- Visible cap at the centre of a fixed wheel-arch cover on an indoor robot.
- Datum: the seat, a flat floor in a round recess.
- The recess is 88.6 mm in diameter at its floor, widens slightly outward and is 6 mm deep.
- Three 4 mm holes, on a radius of 26 mm, pass through the 5 mm of plastic behind the seat. Fixings come from behind only; none may show.
- Nothing may stand more than 16 mm above the seat, the vehicle's widest line.
- It takes knocks from shoes and pallets, and is wiped with cleaner.
- 1,200 a year.

With no fixing allowed in front, the cap is a shallow hollow cup with three bosses inside. Tapping screws of 3.5 mm come through the holes behind. ABS takes knocks and self-cut threads, and the volume pays for a small injection mould.

The disc is 88 mm across at its foot, which leaves 0.3 mm all round in the recess. It stands 11 mm high, 5 mm inside the limit. Its front edge is rounded to 2.5 mm, so a passing shoe slides off.

Rim and face are 2.2 and 2.4 mm thick, near enough to cool evenly. The bosses are 6.6 mm in diameter at the foot, with a pilot hole 9 mm deep that stops 2 mm short of the face. All upright faces have draft, so the part leaves the mould straight.

CAD program (FreeCAD, mm):

```python
"""Hub disc."""

import math

import FreeCAD as App
import Part
from FreeCAD import Vector

DISC_R = 44
DISC_PITCH_R = 26

disc = Part.makeCone(DISC_R, DISC_R - 0.3, 11)
top_edge = [e for e in disc.Edges if e.CenterOfMass.z > 10.9]
disc = disc.makeFillet(2.5, top_edge)
disc = disc.cut(Part.makeCone(DISC_R - 2.2, DISC_R - 2.5, 8.6))

bosses = []
holes = []
for i in range(3):
    angle = math.radians(90 + i * 120)
    pos = Vector(DISC_PITCH_R * math.cos(angle), DISC_PITCH_R * math.sin(angle), 0)
    bosses.append(Part.makeCone(3.3, 3.5, 9, pos))
    holes.append(Part.makeCone(1.45, 1.35, 9, pos))

disc = disc.multiFuse(bosses).removeSplitter()
disc = disc.cut(holes)

result = disc
Part.show(result)
```
